Each end of an open toothed belt, 25 mm wide with round teeth 1.1 mm high at 3 mm pitch, is gripped on a carriage's jaw by one of these, against a pull of up to 628 N. The jaw is 22 mm long and 38 mm wide, with a groove along its middle, 25.6 mm wide and 1.1 mm deep, for the belt's 1.18 mm thick back, and with clearance holes for four M3 screws from below at 4.5 mm along and 15 mm across from its centre; a fixed rail 15 mm wide runs over the middle, 3.5 mm above the jaw's face, between beam walls 43 mm apart. The belt must slide in and out endways with the screws only loosened, and a year takes 600 clamps.

The rail leaves 3.5 mm over the jaw's face, and the belt's teeth take 1.2 mm of that: too little for a plate with threads in it. So the clamp straddles the rail: a 2 mm web over the belt and two thick ears beside it. It starts as a laser-cut blank, 22 x 38 mm, of 6.35 mm 6061 plate; tooth grooves and the rail's relief are then milled from either side.

The relief is 16.4 mm wide, 0.7 mm clear of the rail on each side. The web stays 1.5 mm under the rail, so a loosened clamp lifts enough for the teeth to pass. The M3 threads use the ears' full thickness.

Seven grooves, 1.9 mm wide and 1.2 mm deep, share the pull at 628 / 7 = 90 N a tooth. Only 0.8 mm is left over each groove; the ribs between them keep the full 2 mm.

The model, in FreeCAD:

```python
"""Belt clamp. z = 0 is the toothed face; the threads are in the two ears beside the rail."""

import FreeCAD as App
import Part
from FreeCAD import Vector

TOOTH_PITCH = 3
PULLEY_GROOVE_W = 1.9
RAIL_W = 15
JAW_L = 22
JAW_W = 38
CLAMP_T, CLAMP_WEB, CLAMP_RELIEF_W = 6.35, 2, RAIL_W + 1.4  # it straddles the rail, and lifts 1.5 when loose; the belt's teeth need 1.2 to slide in
CLAMP_TEETH, CLAMP_GROOVE_L, CLAMP_GROOVE_DEEP = 7, 26.4, 1.2
CLAMP_SCREWS = [(x, y) for x in (-4.5, 4.5) for y in (-15, 15)]  # the screws come from below, through the jaw
CORNER_R = 2  # of the blank


def block(x, y, z):
    """A box between two values on each axis."""
    return Part.makeBox(x[1] - x[0], y[1] - y[0], z[1] - z[0], Vector(x[0], y[0], z[0]))


def about(width):
    return -width / 2, width / 2


def groove(x):
    """A round-ended belt tooth groove along y, cut up from z = 0."""
    r = PULLEY_GROOVE_W / 2
    end = CLAMP_GROOVE_L / 2
    y = end - r
    wire = Part.Wire([
        Part.LineSegment(Vector(x + r, -y, 0), Vector(x + r, y, 0)).toShape(),
        Part.Arc(Vector(x + r, y, 0), Vector(x, end, 0), Vector(x - r, y, 0)).toShape(),
        Part.LineSegment(Vector(x - r, y, 0), Vector(x - r, -y, 0)).toShape(),
        Part.Arc(Vector(x - r, -y, 0), Vector(x, -end, 0), Vector(x + r, -y, 0)).toShape(),
    ])
    return Part.Face(wire).extrude(Vector(0, 0, CLAMP_GROOVE_DEEP))


clamp = block(about(JAW_L), about(JAW_W), (0, CLAMP_T))
corners = [e for e in clamp.Edges if e.BoundBox.ZLength > CLAMP_T / 2]
clamp = clamp.makeFillet(CORNER_R, corners)
clamp = clamp.cut(block(about(JAW_L), about(CLAMP_RELIEF_W), (CLAMP_WEB, CLAMP_T)))
for i in range(CLAMP_TEETH):
    clamp = clamp.cut(groove((i - (CLAMP_TEETH - 1) / 2) * TOOTH_PITCH))
for x, y in CLAMP_SCREWS:
    clamp = clamp.cut(Part.makeCylinder(3 / 2, CLAMP_T, Vector(x, y, 0)))

result = clamp.removeSplitter()
Part.show(result)
```
